- Outlet of a wash tank: leads water from the flat floor into a drain valve.
- Datum: top face of the 2 mm stainless floor, on the drain's axis. The nearest tank wall is 60 mm away.
- The disc of a loose strainer, 63 mm across and 1 mm thick, must lie in the outlet no higher than the floor.
- Below is a valve with a 38 mm bore and a swivel union nut, G1½ (ISO 228). Its flat gasket, 45 x 38 mm, seals against a face 58 mm below the datum, and the nut covers 18 mm of thread.
- Loads: the valve's weight, and 50 N sideways on the end of its lever, which hangs 238 mm below the datum when open.
- Water at 60 °C with detergent and food scraps, 0.03 bar.
- 1,000 a year.

The outlet needs a wide mouth, a true sealing face and a pipe thread, all on one axis, so I turn it. Thick-walled stainless 304 tube saves boring out solid bar and welds to the tank.

The top is a 70 mm collar, flush with the floor and 10 mm deep before it tapers, so there is solid metal at the weld. A seat 63.6 mm wide and 2 mm deep takes the strainer, which lies 1 mm below the floor on a 3 mm ledge. Under it a cone narrows to 38 mm, the valve's own bore, so scraps find no step.

The lower end carries G1½, 22 mm long with its chamfer, of which the nut uses 18. A 5 mm relief lets the threading tool run out. The thinnest wall, at the relief, is 3.2 mm; 50 N on the lever, 207 mm lower, gives 10 N·m over about 4,000 mm³, or under 3 MPa. The squared end face, 58 mm down, seals on the gasket.

CAD program (CadQuery, mm):

```python
"""Drain stub."""

import cadquery as cq

G_THREAD = 47.8
G_ENGAGED = 18
DRAIN_BORE = 38
STUB_D = 70
STUB_L = 58
STRAINER_D = 63
G_R, G_ROOT, G_L, G_RELIEF, SEAT_R = G_THREAD / 2, G_THREAD / 2 - 1.7, G_ENGAGED + 4, 5, STRAINER_D / 2 + 0.3
STUB = [(SEAT_R, 0), (STUB_D / 2, 0), (STUB_D / 2, -10), (G_R + 1, -24), (G_R + 1, G_L + G_RELIEF - STUB_L), (G_ROOT, G_L + G_RELIEF - STUB_L), (G_ROOT, G_L - STUB_L),
        (G_R, G_L - STUB_L), (G_R, 1.7 - STUB_L), (G_ROOT, -STUB_L), (DRAIN_BORE / 2, -STUB_L), (DRAIN_BORE / 2, -20), (SEAT_R - 3, -6), (SEAT_R - 3, -2), (SEAT_R, -2)]
profile = STUB

body = cq.Workplane("XZ").polyline(profile).close().revolve(360, (0, 0, 0), (0, 1, 0))

result = body
```
